A vacuum pump's casing is a stainless tube that must come off its base for cleaning. Design the ring at the tube's lower end, 400 a year. Heights are from the base's top face.

- Base: aluminium; face 245 mm across; spigot 201.92 mm across and 6 mm high; O-ring groove in the face from 206 to 215.6 mm; eight M8 threads on 230 mm, the first at 22.5°.
- Tube: 210 mm outside, 202 mm inside, starting 23 mm up; the connection is permanent and gas-tight.
- Inside, spacer rings 201.6 mm across must slide through.
- M8 cap screws, heads 13 mm across, go in from above.
- A spring pushes the joint apart with 620 N; the pump weighs up to 36 kg and hangs in any attitude.
- High vacuum inside, baking at 120 °C.

This ring joins a stainless tube for good and a base for as long as the pump runs. It is 304, like the tube, so the two can be welded, and it is turned from a ring.

A 10 mm neck with the tube's own 4 mm wall stands on the flange. The seam is then a plain butt weld through the whole wall, with no crevice to trap gas, and it stays clear of the screw holes. Facing and boring after welding make the seal face and the bore true to each other.

The 202 mm bore fits the spigot with 0.08 mm of play when cold. If the base reaches 120 °C too, its aluminium outgrows the steel by 0.13 mm and grips the bore by 0.05 mm; that puts less than 50 MPa into the ring, and it comes free again on cooling. The flat underside closes the base's O-ring groove and leaves 2.7 mm between groove and screw holes.

The flange is 245 mm across and 13 mm thick, with eight 9 mm holes. Screw heads clear the neck by 3.5 mm. With the pump hanging upright, spring and weight pull (620 + 353)/8 = 122 N on each screw, which is little for an M8.

CAD program (OpenSCAD, mm):

```openscad
// Joint flange.

$fn = 360;

EDGE = 0.3;  // broken corners of turned pieces
CLEAR_M8 = 9;
CASING_D = 210;
CASING_BORE = 202;
NECK = 10;  // the weld neck keeps the butt seam away from the holes and the corner; polished flush
JOINT_D = 245;
JOINT_T = 13;
JOINT_HOLES = [230, 8, 22.5];  // circle diameter, count, start angle
RIM_EDGE = 0.5;
eps = 0.1;

module circle_of(holes) {
    for (i = [0 : holes[1] - 1])
        rotate([0, 0, holes[2] + i * 360 / holes[1]])
            translate([holes[0] / 2, 0, 0])
                children();
}

// A flange's chamfered rim.
function rim(d, low, high, edge = 0.8) = [
    [d / 2 - edge, low],
    [d / 2, low + edge],
    [d / 2, high - edge],
    [d / 2 - edge, high]
];

// Half section (radius, height), with a sharp corner at the seam.
JOINT_FLANGE = concat(
    [[CASING_BORE / 2, EDGE], [CASING_BORE / 2 + EDGE, 0]],
    rim(JOINT_D, 0, JOINT_T, RIM_EDGE),
    [
        [CASING_D / 2, JOINT_T],
        [CASING_D / 2, JOINT_T + NECK],
        [CASING_BORE / 2, JOINT_T + NECK]
    ]
);

difference() {
    rotate_extrude()
        polygon(JOINT_FLANGE);
    circle_of(JOINT_HOLES)
        translate([0, 0, -eps])
            cylinder(d = CLEAR_M8, h = JOINT_T + 2 * eps);
}
```
